A drone's camera head tilts 90° between two cheeks. Design the bracket that carries it and forms the left cheek. Datum: tilt axis along x through the origin, nose toward −y, z up.

The head's collars reach x = ±11.8, and its corners sweep a 13.7 mm radius. Its servo shaft, a 3 mm D with the flat 1.1 mm from centre, stands out from x = 12 to 13.9 and must be held against turning at 0.02 N m.

Four rubber mounts hang the bracket from a deck at z = 20.6, at (±6.5, −5) and (±6.5, 11.5). Their 3 mm necks take a 1.1 mm plate whose top lies at z = 15.9, and their ends, 1.4 mm across at the tip, stand 1.5 mm out below it. The right cheek is a separate part, screwed on from above by two 1.7 mm screws at (−15, 18) and (−10.5, 18). Two tongues on its top, which together span x = −17.3 to −12.05 and y = 2.05 to 8.95, locate it in the plate. Camera leads rise past (−14.6, 5.5).

The bay is 37.2 mm wide. The hung unit weighs 12 g, so a knock brings about 0.8 N. We build 50,000 a year, for outdoor use.

Loads are tiny, so low mass and a clean surface decide: ABS, injection moulded. Plate and left cheek are one piece. The right side stays open, so the head slides in sideways before the other cheek closes it.

The plate is 1.1 mm thick to suit the mounts' necks, and its underside at z = 14.8 clears the sweeping head by about 1 mm. The ends of the front mounts, 1.5 mm lower, clear it by 0.3 mm. A 17 × 9.5 mm opening in its middle saves weight. The four 3 mm holes are chamfered by 0.3 mm on top, where the mounts enter.

The cheek is 5.4 mm thick but hollow, with 1.05 mm walls, open at the top for the core. One wall alone would hold only half of the servo shaft, so a pad thickens it to 1.9 mm. The D socket is 0.04 mm tight all round, so the shaft is pressed in and can't rattle. A slide forms it.

On the right, a notch from y = 2 to 9 opens to the side, so plugged leads can be laid in.

The model, in build123d:

```python
"""Camera bracket."""

from functools import cache
from math import atan2, cos, radians, tan
from build123d import *

WALL = 1.05
DRAFT = tan(radians(1))
SIDES = (1, -1)
CLEAR_D = 2.0
CHEEK_IN, CHEEK_OUT, CHEEK_R, CHEEK_BACK = 12, 17.4, 8.5, 15
BRACKET_Z, BRACKET_T = 14.8, 1.1
SPLINE_D = 3
SPLINE_FLAT = 1.1
NOTCH_YS = (2, 9)
CHEEK_SCREWS = [(-15, 18), (-10.5, 18)]
DAMPERS = [(s * 6.5, y) for s in SIDES for y in (-5, 11.5)]
DAMPER_NECK = 3
DAMPER_LEAD_IN = 0.3


def outline(points, grow=0.0):
    """A closed sketch through (x, y, corner radius), set outward by grow."""
    corners = [Vector(p[0], p[1]) for p in points]
    turn = 1 if sum(a.cross(b).Z for a, b in zip(corners, corners[1:] + corners[:1])) > 0 else -1
    ends = []
    for k, corner in enumerate(corners):
        before, after = (corner - corners[k - 1]).normalized(), (corners[(k + 1) % len(corners)] - corner).normalized()
        bend = atan2(before.cross(after).Z, before.dot(after))
        out = Vector(before.Y + after.Y, -before.X - after.X).normalized() * turn
        corner += out * (grow / cos(bend / 2))
        if points[k][2]:
            convex = 1 if bend * turn > 0 else -1
            radius = max(points[k][2] + convex * grow, 0.1)
            run = radius * tan(abs(bend) / 2)
            ends.append((corner - before * run, corner - out * (convex * radius * (1 / cos(bend / 2) - 1)), corner + after * run))
        elif abs(bend) > 1e-9:
            ends.append((corner,))
    edges = []
    for this, following in zip(ends, ends[1:] + ends[:1]):
        if len(this) == 3:
            edges.append(Edge.make_three_point_arc(*this))
        if (following[0] - this[-1]).length > 1e-6:
            edges.append(Edge.make_line(this[-1], following[0]))
    return Wire(edges)


def rect(x0, x1, y0, y1, r=0):
    return [(x0, y0, r), (x1, y0, r), (x1, y1, r), (x0, y1, r)]


def stack(points, levels, plane=Plane.XY):
    """A sketch lofted through (height, grow) levels: drafted walls and chamfers."""
    return Solid.make_loft([plane.offset(z) * outline(points, grow) for z, grow in levels], ruled=True)


def tapered(points, z0, z1, draft=DRAFT, grow=0.0, plane=Plane.XY):
    """A sketch extruded from z0, narrowing toward z1."""
    return stack(points, [(z0, grow), (z1, grow - draft * abs(z1 - z0))], plane)


def across(points, x0=-60, x1=60, grow=0.0):
    """A sketch in (y, z) extruded along x."""
    return Solid.extrude(Face(Plane.YZ.offset(x0) * outline(points, grow)), (x1 - x0, 0, 0))


def along(points, y0=-100, y1=100, grow=0.0):
    """A sketch in (x, z) extruded along y."""
    return Solid.extrude(Face(Plane.XZ.offset(-y0) * outline(points, grow)), (0, y1 - y0, 0))


def rod(start, end, d, draft=0.0):
    """A round boss or hole, d across at start and narrowing toward end."""
    way = Vector(end) - Vector(start)
    plane = Plane(start, z_dir=way)
    if draft:
        return Solid.make_cone(d / 2, d / 2 - draft * way.length, way.length, plane)
    return Solid.make_cylinder(d / 2, way.length, plane)


def peg(at, z0, z1, d, draft=0.0):
    return rod((*at, z0), (*at, z1), d, draft)


def cut(solids):
    add(solids, mode=Mode.SUBTRACT)


def trim(solid):
    add(solid, mode=Mode.INTERSECT)


def damper_holes(entry, far):
    """Four holes, chamfered on the side from which the dampers are drawn in."""
    inward = entry + (DAMPER_LEAD_IN if far > entry else -DAMPER_LEAD_IN)
    return [hole for at in DAMPERS for hole in (peg(at, entry, far, DAMPER_NECK), peg(at, entry, inward, DAMPER_NECK + 2 * DAMPER_LEAD_IN, 1))]


def cheek(inset=0.0):
    """The left cheek: round about the axis, with an arm that runs back and up into the nose."""
    top = BRACKET_Z + 3 * inset
    side = [(-CHEEK_R - 0.3, top, 0), (-CHEEK_R + 0.1, -CHEEK_R - 2, CHEEK_R), (CHEEK_BACK - 1.5, -5, 4), (CHEEK_BACK, top, 0)]
    front = [(CHEEK_IN, top, 0), (CHEEK_IN + 0.3, -12, 0), (CHEEK_OUT - 0.3, -12, 0), (CHEEK_OUT, top, 0)]
    with BuildPart() as body:
        add(across(side, 0, 30, -inset))
        trim(along(front, -30, 30, -inset))
        if not inset:
            fillet([e for e in body.faces().sort_by(Axis.X)[-1].edges() if e.center().Z < BRACKET_Z - 1], 0.8)
    return body.part


def spline_section(grow=0.0):
    with BuildSketch() as section:
        Circle(SPLINE_D / 2 + grow)
        with Locations((0, SPLINE_FLAT + grow + 1)):
            Rectangle(4, 2, mode=Mode.SUBTRACT)
    return Plane.YZ * section.sketch.face()


def spline_socket(x0=CHEEK_IN - 1):
    """Tight on the servo's D shaft, whose fine splines bite into it and are left out"""
    return Solid.extrude(Pos(x0, 0, 0) * spline_section(-0.04), (CHEEK_IN + 2.4 - x0, 0, 0))


def bracket_notch():
    """Open to the side, so that the leads are laid in; the right cheek's two tongues locate in it and close it."""
    (y0, y1), edge = NOTCH_YS, -CHEEK_OUT - 0.2
    points = [(-CHEEK_IN, y0), (-CHEEK_IN, y1), (edge + 0.4, y1), (edge - 0.4, y1 + 0.8), (edge - 0.4, y0 - 0.8), (edge + 0.4, y0)]
    return tapered([(x, y, 0) for x, y in points], BRACKET_Z - 1, BRACKET_Z + 2, 0)


@cache
def bracket_hollow():
    """The cheek's hollow, less a pad that lengthens the socket"""
    with BuildPart() as hollow:
        add(cheek(WALL))
        cut(along([(CHEEK_IN, -12, 0), (CHEEK_IN + 2.2, -12, 0), (CHEEK_IN + 1.9, BRACKET_Z + 4, 0), (CHEEK_IN, BRACKET_Z + 4, 0)], -3, 3))
    return hollow.part


@cache
def make_camera_bracket():
    top = BRACKET_Z + BRACKET_T
    with BuildPart() as bracket:
        add(cheek())
        # plate and damper holes
        add(tapered(rect(-CHEEK_OUT - 0.2, CHEEK_OUT + 0.2, -CHEEK_R - 0.5, CHEEK_SCREWS[0][1] + 2.3, 0.5), BRACKET_Z, top, 0))
        cut([bracket_hollow(), spline_socket(), bracket_notch(), tapered(rect(-8.5, 8.5, -1.5, 8, 3), BRACKET_Z, top, 0)])
        cut(damper_holes(top, BRACKET_Z) + [peg(at, BRACKET_Z, top, CLEAR_D) for at in CHEEK_SCREWS])
    return bracket.part


result = make_camera_bracket()
```
